A small air pump must be held down in a plastic tray without passing on its shake. Please design the piece that goes over it.

Datum: the pump's axis. The motor is 37 mm in diameter and wears a stretched-on rubber sleeve, which when free is 43 mm outside, 3.25 mm thick and 36 mm long. Below, two cradle ribs of the tray hold the sleeve at a radius of 21.3 mm. They stand 12 mm to each side of the sleeve's middle, are 1.4 mm thick, and end 10 mm below the axis. Two plastic posts, 6 mm across, stand at the sleeve's middle and end 16 mm below the axis, 31 mm to each side of it. They take 2.9 mm tapping screws.

The pump weighs 245 g, so 2.4 N in any attitude, plus vibration. The sleeve must stay squeezed for years beside a warm motor. Quantity: 5,000 a year.

The sleeve pushes back all the time, and a plastic strap would creep beside a warm motor. I use galvanised steel strip, 1.21 mm thick, cut by laser. At 5,000 a year it needs no mould: the two feet are bent on a brake and the bow is rolled.

The bow has the cradle's radius, 21.3 mm. That leaves 2.8 mm between steel and motor for 3.25 mm of rubber, a squeeze of 14%, which grips the pump without metal touching it.

The strip is 16 mm wide and passes between the cradle ribs with 3.3 mm on each side. Its legs run straight down from the axis to the posts. Each foot has a 3.4 mm hole at 31 mm and ends at 37 mm. The flat begins at 24 mm, so the screw's head stays clear of the 1.5 mm bend.

The part in CadQuery (millimetres):

```python
"""Pump saddle. x across the pump, z up from its feet. It squeezes the rubber sleeve into the cradle."""

import cadquery as cq

CLEAR = 3.4
PUMP_AT = (34, 52, 33)  # a place in the whole unit; only the height, 33, is used: less SADDLE_FOOT, it puts the axis 16 above the feet
SLEEVE_D = 43
SADDLE_WIDE = 16
SADDLE_SCREW = 31
SHEET, BEND_R, SADDLE_FOOT, SADDLE_END, SADDLE_R = 1.21, 1.5, 17, 37, SLEEVE_D / 2 - 0.2

r, rise = SADDLE_R, PUMP_AT[2] - SADDLE_FOOT
toe = r + SHEET + BEND_R
side = r + SHEET

result = (
    cq.Workplane("XZ", origin=(0, SADDLE_WIDE / 2, 0))
    .moveTo(SADDLE_END, 0)
    .lineTo(SADDLE_END, SHEET)
    .lineTo(toe, SHEET)
    .tangentArcPoint((side, SHEET + BEND_R), relative=False)
    .lineTo(side, rise)
    .threePointArc((0, rise + side), (-side, rise))
    .lineTo(-side, SHEET + BEND_R)
    .tangentArcPoint((-toe, SHEET), relative=False)
    .lineTo(-SADDLE_END, SHEET)
    .lineTo(-SADDLE_END, 0)
    .lineTo(-toe, 0)
    .tangentArcPoint((-r, SHEET + BEND_R), relative=False)
    .lineTo(-r, rise)
    .threePointArc((0, rise + r), (r, rise))
    .lineTo(r, SHEET + BEND_R)
    .tangentArcPoint((toe, 0), relative=False)
    .close()
    .extrude(SADDLE_WIDE)
)
screws = (
    cq.Workplane("XY")
    .pushPoints([(-SADDLE_SCREW, 0), (SADDLE_SCREW, 0)])
    .circle(CLEAR / 2)
    .extrude(2 * SHEET, both=True)
)
result = result.cut(screws)
```
